Two wrist axes of a robot each have a toothed belt that turns the input of a small reducer. This is the pulley on the reducer's end.

Distances count back from the inner edge of the belt's track, toward the reducer.

- Belt: HTD 5M, 9 mm wide, from a 20-tooth pulley; ratio 1:1.
- A ball bearing, 12 x 21 x 5 mm, lies from 2 to 7 mm and supports the pulley.
- The reducer's input begins at 11 mm: an 8 mm socket, 7 deep, with a flat 3.24 mm from the axis, and an M3 thread behind it.
- A loose disc, 36 mm in diameter, guides the belt's outer edge; the screw into that thread holds it.
- Torque 0.96 N·m at peak, up to 6,000 rpm.
- 300 a year, two per robot.

Everything sits on one axis, so belt track, bearing seat and drive stub are turned in one piece from 6061. That keeps the belt running true, and the light metal adds little inertia at 6,000 rpm.

Twenty teeth give 30.69 mm over the tips. The belt pulls with about 0.96 / 0.0159 = 60 N. The track is 9.5 mm wide for the 9 mm belt, with a 36 mm rim on the inner side only. The open outer side lets the belt slip on before the loose disc closes it. The grooves are milled 2.2 deep, with a 1.6 mm root radius, and their flanks open by 6°.

Behind the rim, a 14.5 mm shoulder touches only the bearing's inner ring. An 11.98 mm neck enters the bearing with 0.02 mm of play, which retaining compound fills, so that the inner ring can't creep on it. A 7.96 mm stub, 6.5 long, enters the socket. Its milled flat carries the torque, so the M3 screw through the 3.4 mm bore only has to clamp.

CAD program (FreeCAD, mm):

```python
"""Input pulley. z = 0 is the inner edge of the belt's track; the track lies toward +z and the reducer toward -z."""

import math
import FreeCAD as App
import Part
from FreeCAD import Vector

CLEARANCE = {2.5: 2.9, 3: 3.4, 4: 4.5, 5: 5.5, 6: 6.6, 8: 9, 10: 11, 12: 13.5, 16: 18}
PLAY = 0.04
Z = Vector(0, 0, 1)
BELT_PITCH = 5
PULLEY = 20
PULLEY_X = 73.5
PULLEY_W = 9.5
PULLEY_RIM = 1
PULLEY_WASHER_D = 36
GROOVE_DEPTH, GROOVE_ROOT_R, GROOVE_TIP_R, GROOVE_FLARE = 2.2, 1.6, 0.5, 6  # the groove for an HTD 5M tooth (R 1.49, 2.06 high, root R 0.43)
TRUNNION_L = 9
PULLEY_BEARING = (12, 21, 5)  # 6801, round the neck
WRIST_UNIT_X = 42
WRIST_UNIT_L = 22

PULLEY_D = round(PULLEY * BELT_PITCH / math.pi - 1.14, 2)  # HTD 5M, over the tips
GROOVE_R = PULLEY_D / 2 - GROOVE_DEPTH + GROOVE_ROOT_R


def pulley_teeth():
    """Grooves with a round root and flanks that open outward, and rounded tips between them."""
    radius = PULLEY_D / 2
    flare = math.radians(GROOVE_FLARE)
    way = Vector(math.cos(flare), -math.sin(flare), 0)  # outward along the flank at -y
    normal = Vector(-math.sin(flare), -math.cos(flare), 0)  # from the groove into the tooth

    # centre of the tip's rounding, tangent to the flank and to the outer circle
    offset = GROOVE_ROOT_R + GROOVE_TIP_R - GROOVE_R * math.sin(flare)
    centre = normal * offset + way * math.sqrt((radius - GROOVE_TIP_R) ** 2 - offset ** 2)
    outward = Vector(centre).normalize()
    tip = outward * radius
    tip_mid = centre + (outward - normal).normalize() * GROOVE_TIP_R
    flank = centre - normal * GROOVE_TIP_R
    root = Vector(GROOVE_R, 0, 0) + normal * GROOVE_ROOT_R

    def opposite(p):
        return Vector(p.x, -p.y, 0)

    next_tip = App.Rotation(Z, 360 / PULLEY).multVec(tip)
    land_mid = Vector(radius * math.cos(math.pi / PULLEY), radius * math.sin(math.pi / PULLEY), 0)
    groove = [
        Part.Arc(tip, tip_mid, flank).toShape(),
        Part.LineSegment(flank, root).toShape(),
        Part.Arc(root, Vector(GROOVE_R - GROOVE_ROOT_R, 0, 0), opposite(root)).toShape(),
        Part.LineSegment(opposite(root), opposite(flank)).toShape(),
        Part.Arc(opposite(flank), opposite(tip_mid), opposite(tip)).toShape(),
        Part.Arc(opposite(tip), land_mid, next_tip).toShape(),
    ]
    edges = [e.rotated(Vector(0, 0, 0), Z, 360 * k / PULLEY) for k in range(PULLEY) for e in groove]
    return Part.Face(Part.Wire(edges))


TRUNNION_X = WRIST_UNIT_X + WRIST_UNIT_L - 1.5
STUB_Z, STUB_D, STUB_L, STUB_FLAT = TRUNNION_X - PULLEY_X, 8, 6.5, 3.2
NECK_D, NECK_SHOULDER_D, NECK_Z = PULLEY_BEARING[0] - PLAY / 2, 14.5, STUB_Z + TRUNNION_L
CHAMFER = 0.3

# Corners (d, z) of the turned section below the teeth
INPUT_PULLEY_PROFILE = [
    (0, STUB_Z - STUB_L),
    (STUB_D - PLAY - 2 * CHAMFER, STUB_Z - STUB_L),
    (STUB_D - PLAY, STUB_Z - STUB_L + CHAMFER),
    (STUB_D - PLAY, STUB_Z),
    (NECK_D - 2 * CHAMFER, STUB_Z),
    (NECK_D, STUB_Z + CHAMFER),
    (NECK_D, NECK_Z),
    (NECK_SHOULDER_D, NECK_Z),
    (NECK_SHOULDER_D, -PULLEY_RIM),
    (PULLEY_WASHER_D, -PULLEY_RIM),
    (PULLEY_WASHER_D, 0),
    (0, 0),
]

points = [Vector(d / 2, 0, z) for d, z in INPUT_PULLEY_PROFILE]
section = Part.Face(Part.makePolygon(points + points[:1]))
pulley = section.revolve(Vector(0, 0, 0), Z, 360)
pulley = pulley.fuse(pulley_teeth().extrude(Z * PULLEY_W)).removeSplitter()

bottom = STUB_Z - STUB_L
bore = Part.makeCylinder(CLEARANCE[3] / 2, PULLEY_W - bottom + 2, Vector(0, 0, bottom - 1))
flat = Part.makeBox(10 - STUB_FLAT, 10, STUB_L, Vector(STUB_FLAT, -5, bottom))
pulley = pulley.cut(bore).cut(flat)

result = pulley
Part.show(result)
```
